Wanted: one blade of a two-blade drone propeller that turns clockwise seen from above. 1,600 a year, and any two must match closely enough to balance.

It hinges freely on an upright steel sleeve of 7.97 mm, 25 mm from the rotor axis. Its eye fills a height of 8 mm between two 16 mm washers. Toward the rotor axis a fixed block stands 11.5 mm from the hinge, and the blade must still swing 85 degrees either way. The tip may reach 285 mm from the rotor axis; the next rotor's circle is 42 mm further on.

The pair lifts 34 N in hover at about 4,170 rpm, and 62 N at 5,600 rpm for seconds. There is sun, grit and chemical spray, and blades do strike stalks.

Matching blades in this number, with a twisted aerofoil, call for a mould. Glass-filled nylon, PA6-GF30, is stiff and tough enough and fills thin edges.

The chord grows to 51 mm at 68 mm from the hinge, then narrows to the tip. Pitch falls from 20 degrees at 50 mm to 6 at the tip, so that every station outward of there advances 170 to 190 mm a turn. Thickness goes from 4.5 mm near the root to 1.2 at the tip, and the trailing edge is held near 0.8 mm so that the mould fills.

About 32 g centred 118 mm from the rotor axis pulls 1.3 kN at 5,600 rpm. The root is 4.5 mm thick, but round the hinge a 17 mm eye is 8 mm high. Across the 8.2 mm bore some 93 mm² remain, a mean of 14 MPa, with higher peaks at the bore's edge.

The root is rounded to 11 mm radius and clears the block by 0.5 mm. Root and eye have 1 degree of draft.

CAD program (CadQuery, mm):

```python
"""Propeller blade CW. The origin is on the hinge's axis, halfway up the eye; the rotor axis is at x = -25."""

import math
import cadquery as cq

PROP_R, BLADE_X = 285, 25
BLADE_PIN_D = 8
BLADE_ROOT_W, BLADE_SHANK, BLADE_SHANK_T, BLADE_BORE, BLADE_DRAFT = 22, 14, 4.5, BLADE_PIN_D + 0.2, 1
BLADE_EYE_D, BLADE_ROOT_T = 17, 8  # the eye bears 1.3 kN at 5600 rpm
BLADE_ROWS = [(8, 9.5, -9.5, 4.2, 0), (15, 10.5, -11.5, 4.4, 2), (24, 13, -16, 4.5, 12), (36, 17, -23, 4.4, 19), (50, 20, -27, 4.2, 20),
              (68, 21, -28, 4, 17), (95, 20, -27, 3.6, 13.5), (130, 18, -24, 3.2, 10.5), (165, 15, -21, 2.8, 8.5), (200, 11, -18, 2.3, 7),
              (228, 6.5, -16, 2, 6.5), (246, 2, -14.5, 1.7, 6), (255, -2.5, -13.5, 1.5, 6), (PROP_R - BLADE_X, -7, -12.5, 1.2, 6)]
NACA = {0.5: 0.2969, 1: -0.126, 2: -0.3516, 3: 0.2843, 4: -0.1036}  # the four-digit thickness law, as power of the chord: factor
CAMBER, TRAILING_EDGE = 0.04, 0.8  # the thinnest edge that the mould fills


def sin(degrees):
    return math.sin(math.radians(degrees))


def cos(degrees):
    return math.cos(math.radians(degrees))


def aerofoil(x, lead, trail, thick, pitch):
    """A cambered NACA section."""
    points = []
    for t in range(90, 450, 15):
        back = (1 - cos(t)) / 2
        y = lead - (lead - trail) * back
        half = math.hypot(5 * thick * sum(factor * back ** power for power, factor in NACA.items()), TRAILING_EDGE / 2 * back) if t % 180 else 0
        camber = CAMBER * (lead - trail) * sin(t) ** 2 * min(pitch / 6, 1)
        points.append(cq.Vector(x, y, y * math.tan(math.radians(pitch)) + camber + math.copysign(half, sin(t))))
    edge = cq.Edge.makeSpline(points, periodic=True, parameters=list(range(len(points) + 1)))
    return cq.Wire.assembleEdges([edge])


def blade_loft():
    return cq.Solid.makeLoft([aerofoil(*row) for row in BLADE_ROWS])


def make_blade_ccw():
    """Turns anticlockwise seen from above."""
    # Blades are weighed and paired within 0.05 g, and each pair is balanced on its hub
    r, corner = BLADE_ROOT_W / 2, 2
    root = (
        cq.Workplane("XY")
        .moveTo(0, -r)
        .hLineTo(BLADE_SHANK - corner)
        .tangentArcPoint((corner, corner))
        .vLineTo(r - corner)
        .tangentArcPoint((-corner, corner))
        .hLineTo(0)
        .threePointArc((-r, 0), (0, -r))
        .close()
        .extrude(BLADE_SHANK_T / 2, both=True, taper=BLADE_DRAFT)
    )
    eye = cq.Workplane("XY").circle(BLADE_EYE_D / 2).extrude(BLADE_ROOT_T / 2, both=True, taper=BLADE_DRAFT)
    bore = cq.Workplane("XY").circle(BLADE_BORE / 2).extrude(BLADE_ROOT_T / 2, both=True)
    return root.union(eye).union(cq.Workplane(obj=blade_loft())).cut(bore)


result = make_blade_ccw().mirror("XZ")
```
